Three drums show the pipette's volume. They are 15 mm across and 16.2 mm tall together. Please design the window that covers them.

The handle's opening is 7 mm wide and 17 mm high, centred on the drums. Its sides are straight out to 11 mm from the drums' axis and flare beyond. Inside, the handle is a bore of 10 mm radius.

The window is brought down this bore by hand and pushed outward into the opening. The frame with the drums is then lowered past it, and the window must not drop out meanwhile. Once home, the frame presents a flat face 8.05 mm in front of the axis, open over the drums. That face is free from 17 mm below the opening's centre to 10.8 mm above it.

Users press on the window with their fingers and wipe it with 70% ethanol. Quantity: 20,000 a year.

The window has to be clear, go in from behind and stay there unaided until the frame arrives. I mould it in polycarbonate, which is clear and tough.

A plug of 7.08 × 17.08 mm presses into the 7 × 17 mm opening. That 0.08 mm of squeeze holds it while the frame goes by. Its face ends 10.4 mm from the axis, 0.6 mm behind the start of the flare, so it lies recessed.

Behind the plug is a plate 1.2 mm thick and 20.8 mm high. Its ends reach almost 2 mm past the plug, behind the handle's wall, so the window can't come out forward. The frame's flat lies 0.05 mm behind the plate's ends, so a finger can't push it in. The drums still have 0.6 mm of clearance.

The gate sits on one of these hidden ends, where its mark doesn't show. Ethanol can crack stressed polycarbonate, so the press fit needs a wipe test.

CAD program (CadQuery, mm):

```python
"""Window."""

import cadquery as cq

CYLINDER_R = 8
WINDOW_W = 7
WINDOW_H = 17

w, h = WINDOW_W / 2 - 0.1, WINDOW_H / 2 - 0.1
# tabs behind the wall
tabs = (
    cq.Workplane("YZ", origin=(-9.3, 0, 0))
    .rect(2 * w, 2 * (h + 2))
    .extrude(9.3 - CYLINDER_R - 0.1)
)

u, v = WINDOW_W / 2 + 0.04, WINDOW_H / 2 + 0.04
# pressed in, so that it stays while the frame goes by
pane = (
    cq.Workplane("YZ", origin=(-10.4, 0, 0))
    .rect(2 * u, 2 * v)
    .extrude(10.4 - 8.5)
)

result = tabs.union(pane)
```
